The drive pod of a spinning toy is closed from below by this part, which also carries a bearing. Heights are from its outer face, upward into the pod; angles from the motor.

- Pod mouth: 30.2 mm bore from z 1.5, with wall notches 9.9 mm wide at ±67.5°
- Bush on the axis: body 3 x 1.6 mm, flange 4 x 0.4 mm on the outside, seat at z 2.4
- A still hub, 4.1 mm across, enters from outside to a 0.2 mm washer that lies against the flange
- Motor 8.5 mm across, 7.6 mm off-axis, tail at z 2.1, nose held by the pod; pulls outward with 3.4 N in all and must not slide down
- Circuit board underside at z 2.9, with a notch for hub and motor, 7 mm wide at the axis and 9.4 mm from the motor out to the edge; connectors hang to z 1.35
- Three 1.4 x 6 mm screws at radius 12.6 mm, at ±37° and 180°, heads sunk
- Cooling air leaves here
- 30 N sideways on the bush in a knock
- Metallic blue; 200,000 a year

Connectors hang to z 1.35, so the floor is 1 mm thick and only three screw bosses rise to clamp the board. Solder and legs stay clear. The floor thickens in a cone toward the 6.3 mm hub, which passes the knock from the bush into the floor. The bush sits in a 2.95 mm seat over its full 1.6 mm.

The motor's tail lies in a 110° cradle on its outer side, which takes the tail's share of the 3.4 N. A small post stops 0.15 mm below the can, so the motor cannot creep out and the lid still closes.

The rim has 0.1 mm of play in the bore, and two tabs in the wall notches set its angle, so the cradle meets the motor. Six 2.5 mm holes let the air out. ABS, injection moulded, takes the metallic coat, and every feature draws straight along the axis.

The part in FreeCAD (millimetres):

```python
"""Pod lid."""

import FreeCAD as App
import Part
from FreeCAD import Vector
from math import cos, radians, sin

WALL = 0.9
LEAD_IN = 0.3
BUSH_PRESS = 0.05  # a bush bears on its whole bore, and is shut in between its flange's seat and a washer
CLEAR_D = 1.6
HEAD_ROOM_D = 3
POD_R = 16.2
POD_TOP = 26
POD_MOUTH_Z = 5.4
POD_BORE_R = 15.1  # at the mouth
ROOF_T = 1
ROOF_Z = POD_TOP - ROOF_T
MOTOR_AT = 67.5  # what lies in the pod is laid out along this line, with the cell opposite the motor
POD_SCREW_R, POD_SCREWS_AT = 12.6, [MOTOR_AT + a for a in (-37, 37, 180)]
LID_Z, LID_SEAT_Z, LID_RIM_Z, LID_HUB_D, LID_PLAY = 3.9, 5.9, 6.3, 6.3, 0.1
LID_T, LID_CONE_R, LID_CONE_H = 1, 7, 0.5  # the floor thickens toward the hub
OUTLET_D, OUTLET_R, OUTLETS_AT = 2.5, 11.2, [MOTOR_AT + a for a in (-135, -105, -75, 75, 105, 135)]  # for the motor's cooling air
TAB_W = 9.4
SOCKET_AT, SWITCH_AT = 0, 135
BUSH_D = 3
BUSH_L = 1.6
FLANGE_D = 4
FLANGE_T = 0.4
SHIM_T = 0.2
FOOT_HUB_TOP = 5.7
LID_BUSH_Z = FOOT_HUB_TOP + SHIM_T + FLANGE_T
MODULE = 0.4
GEAR_TEETH = 29
PINION_TEETH = 9
CENTRES = MODULE * (GEAR_TEETH + PINION_TEETH) / 2
MOTOR_D = 8.5
MOTOR_L = 20
CRADLE_ANGLE, CRADLE_TOP, BACK_STOP_PLAY = 110, 7.2, 0.15
MOTOR_Z = POD_TOP - MOTOR_L
CELL_H = 16
PAD_T = 1
PAD_SQUEEZE = 0.3
BOARD_T = 0.8
CELL_TOP = ROOF_Z - PAD_T + PAD_SQUEEZE
BOARD_TOP = CELL_TOP - CELL_H - PAD_T + PAD_SQUEEZE
BOARD_Z = BOARD_TOP - BOARD_T
Z_AXIS = Vector(0, 0, 1)


def polar(r, angle, z=0):
    return Vector(r * cos(radians(angle)), r * sin(radians(angle)), z)


MOTOR_XY = polar(CENTRES, MOTOR_AT)
MOTOR_PLACE = App.Placement(MOTOR_XY, App.Rotation(Z_AXIS, MOTOR_AT))
POD_SCREW_XY = [polar(POD_SCREW_R, a) for a in POD_SCREWS_AT]


def profile(*points):
    """A closed outline of (r, z) corners, to be revolved about z."""
    corners = [Vector(r, 0, z) for r, z in points]
    return Part.Face(Part.makePolygon(corners + corners[:1]))


def round_at(at, d0, z0, d1, z1):
    """A drafted round boss or hole at a point in plan."""
    return Part.makeCone(d0 / 2, d1 / 2, z1 - z0, Vector(at.x, at.y, z0))


def press_seat(d, depth, lead_in):
    """The room of a round seat with its lead-in, entered at z = 0."""
    return profile((0, 0), (d / 2 + lead_in, 0), (d / 2, lead_in), (d / 2, depth), (0, depth)).revolve(Vector(), Z_AXIS, 360)


def bush_seat(depth=BUSH_L + 0.1):
    return press_seat(BUSH_D - BUSH_PRESS, depth, 0.2)


def arc_rib(angle, *points):
    """A rib of an (r, z) section that runs through an angle, even about +x."""
    return profile(*points).revolve(Vector(), Z_AXIS, angle).rotated(Vector(), Z_AXIS, -angle / 2)


def make_lid():
    """Closes the pod and carries the lower bush. Only its three bosses touch the board, so that the socket's legs and solder stand clear.
    The outer face is at z = 3.9 (LID_Z), and the motor lies at 67.5 degrees from +x (MOTOR_AT)."""
    r, floor, hub_top = POD_BORE_R - LID_PLAY, LID_Z + LID_T, LID_BUSH_Z + BUSH_L
    lid = profile((FLANGE_D / 2 + 0.4, LID_Z), (r - 0.3, LID_Z), (r, POD_MOUTH_Z), (r, LID_RIM_Z - LEAD_IN), (r - LEAD_IN, LID_RIM_Z), (r - WALL, LID_RIM_Z), (r - WALL - 0.2, floor), (LID_CONE_R, floor),
                  (LID_HUB_D / 2 + 0.05, floor + LID_CONE_H), (LID_HUB_D / 2, hub_top), (0, hub_top), (0, LID_BUSH_Z), (FLANGE_D / 2 + 0.25, LID_BUSH_Z)).revolve(Vector(), Z_AXIS, 360)
    lid = lid.cut(bush_seat(BUSH_L).translated(Vector(0, 0, LID_BUSH_Z)))

    # Tabs that clock it in the pod's notches
    ring = Part.makeCylinder(POD_R - 0.2, hub_top).cut(Part.makeCylinder(r - WALL / 2, hub_top))  # starts within the rim's wall
    tab = Part.makeBox(2.2, TAB_W + 0.2, LID_RIM_Z - POD_MOUTH_Z, Vector(r + 0.2 - 2.2 / 2, -(TAB_W + 0.2) / 2, POD_MOUTH_Z)).common(ring)
    lid = lid.fuse([tab.rotated(Vector(), Z_AXIS, a) for a in (SOCKET_AT, SWITCH_AT)]).removeSplitter()

    # Screw bosses
    inside = round_at(Vector(), 2 * r - 0.8, LID_Z, 2 * r - 0.9, BOARD_Z)
    lid = lid.fuse([round_at(at, HEAD_ROOM_D + 1.8, floor - 0.3, HEAD_ROOM_D + 1.7, BOARD_Z).common(inside) for at in POD_SCREW_XY]).removeSplitter()
    for at in POD_SCREW_XY:
        base = Vector(at.x, at.y, LID_Z)
        lid = lid.cut(Part.makeCylinder(HEAD_ROOM_D / 2, LID_SEAT_Z - LID_Z, base))
        lid = lid.cut(Part.makeCylinder(CLEAR_D / 2, 4, base))

    # A back stop keeps the motor in its collar, and a cradle carries its tail against the spin
    back_stop = round_at(MOTOR_XY, 2, floor - 0.3, 1.8, MOTOR_Z - BACK_STOP_PLAY)
    tail = MOTOR_D / 2
    cradle = arc_rib(CRADLE_ANGLE, (tail, floor - 0.3), (tail + WALL + 0.1, floor - 0.3), (tail + WALL, CRADLE_TOP), (tail + LEAD_IN, CRADLE_TOP), (tail, CRADLE_TOP - LEAD_IN))
    lid = lid.fuse([back_stop, cradle.transformed(MOTOR_PLACE.toMatrix())]).removeSplitter()

    # Outlets for the cooling air
    for a in OUTLETS_AT:
        lid = lid.cut(Part.makeCylinder(OUTLET_D / 2, LID_T, polar(OUTLET_R, a, LID_Z)))
    return lid.removeSplitter()


result = make_lid()
Part.show(result)
```
